A hinge pin on our grapple has to turn with its shell, so that wear falls on the greased bushes and not on the shell's bores. You are designing the flag on the pin's end that makes it do so.

Measure from the pin's axis. The pin is 42CrMo4, quenched and tempered. It is 35 mm across and ends in a 20 mm stub, 14 long with a 1 mm chamfer at its end, which the flag sits on. The flag lies against the shell's arm, whose hole is 35 mm. It also stops the pin from being pulled through: a spring at the far end draws it in with 2.3 to 7.5 kN, depending on where the nut's slot comes.

A horseshoe catch on the arm, 8 mm thick, is centred 36 mm from the axis. It is half a ring, open towards the pin, with an inner radius of 11.5 mm. Friction turns the pin with up to 400 Nm, both ways.

Rubble knocks against it. 500 needed yearly.

The catch sets the tail and the arm's hole sets the root; the rest is a smooth outline between them. The flag is laser-cut from 8 mm S355, as thick as the catch, so they bear on each other over the full thickness and the tail does not stand proud for rubble to hit.

The tail has R11 and leaves 0.5 mm of play in the catch. At 36 mm, 400 Nm becomes 11.1 kN. On the tail's 22 x 8 mm section that is a shear of 63 MPa.

The root has R25. It overlaps the 35 mm hole by 7.5 mm all round, which holds the pin against the spring. Hollows of R30 run from root to tail without a notch.

The hole is 20.4 mm, so the flag slips over the stub, which then stands 6 mm proud for a fillet weld all round.

That weld is the weak spot, not the tail. The stub's chamfer leaves room for a leg of 5 mm. With that, and so a throat of 3.5 mm, it has 220 mm² at a radius of 10 mm. There 400 Nm becomes 40 kN, and the tail's 11.1 kN adds to it: 232 MPa. The spring's 7.5 kN pulls across that with 34 MPa, which makes 235 MPa in all. A fillet in S355 bears about 240 MPa, so the weld only just holds a peak load.

Under torque that keeps reversing it does not last. The full 400 Nm both ways swings its shear by 465 MPa, which a fillet of fatigue class 80 bears only some 300 times. So the stub must become as thick as the pin, 35 mm, and 15 mm long, and the flag's hole 35.4 mm. A leg of 6 mm then has 462 mm² at a radius of 17.5 mm, and the shear falls to 74 MPa: some 95,000 full reversals. Whether that covers the pin's life is not yet shown. The pin's steel cracks if it is welded cold: preheat it to 250 to 300 °C and let it cool slowly.

The model, in CadQuery:

```python
"""Pin flag."""

from math import atan2, cos, degrees, radians, sin, sqrt
import cadquery as cq


def polar(radius, angle, centre=(0, 0)):
    return centre[0] + radius * cos(radians(angle)), centre[1] + radius * sin(radians(angle))


WELD_GAP = 0.2  # a side, between the hole and the pin's stub; the weld bead is left off
FLAG_T = 8
FLAG_R = 25
FLAG_TAIL = 36
FLAG_TAIL_R = 11
WAIST_R = 30
STUB_D = 20

# The centre of the upper hollow, which touches the root and tail circles
to_root, to_tail = FLAG_R + WAIST_R, FLAG_TAIL_R + WAIST_R
waist_x = (FLAG_TAIL**2 + to_root**2 - to_tail**2) / (2 * FLAG_TAIL)
waist_y = sqrt(to_root**2 - waist_x**2)
waist = (waist_x, waist_y)

# Directions from the hollow's centre to the root and the tail
root_angle = degrees(atan2(-waist_y, -waist_x))
tail_angle = degrees(atan2(-waist_y, FLAG_TAIL - waist_x))

root_x, root_y = polar(WAIST_R, root_angle, waist)
mid_x, mid_y = polar(WAIST_R, (root_angle + tail_angle) / 2, waist)
tail_x, tail_y = polar(WAIST_R, tail_angle, waist)

result = (
    cq.Workplane("XY", origin=(0, 0, -FLAG_T / 2))
    .moveTo(root_x, root_y)
    .threePointArc((mid_x, mid_y), (tail_x, tail_y))
    .threePointArc((FLAG_TAIL + FLAG_TAIL_R, 0), (tail_x, -tail_y))
    .threePointArc((mid_x, -mid_y), (root_x, -root_y))
    .threePointArc((-FLAG_R, 0), (root_x, root_y))
    .close()
    .extrude(FLAG_T)
    .faces(">Z")
    .workplane(origin=(0, 0, 0))
    .hole(STUB_D + 2 * WELD_GAP)
)
```
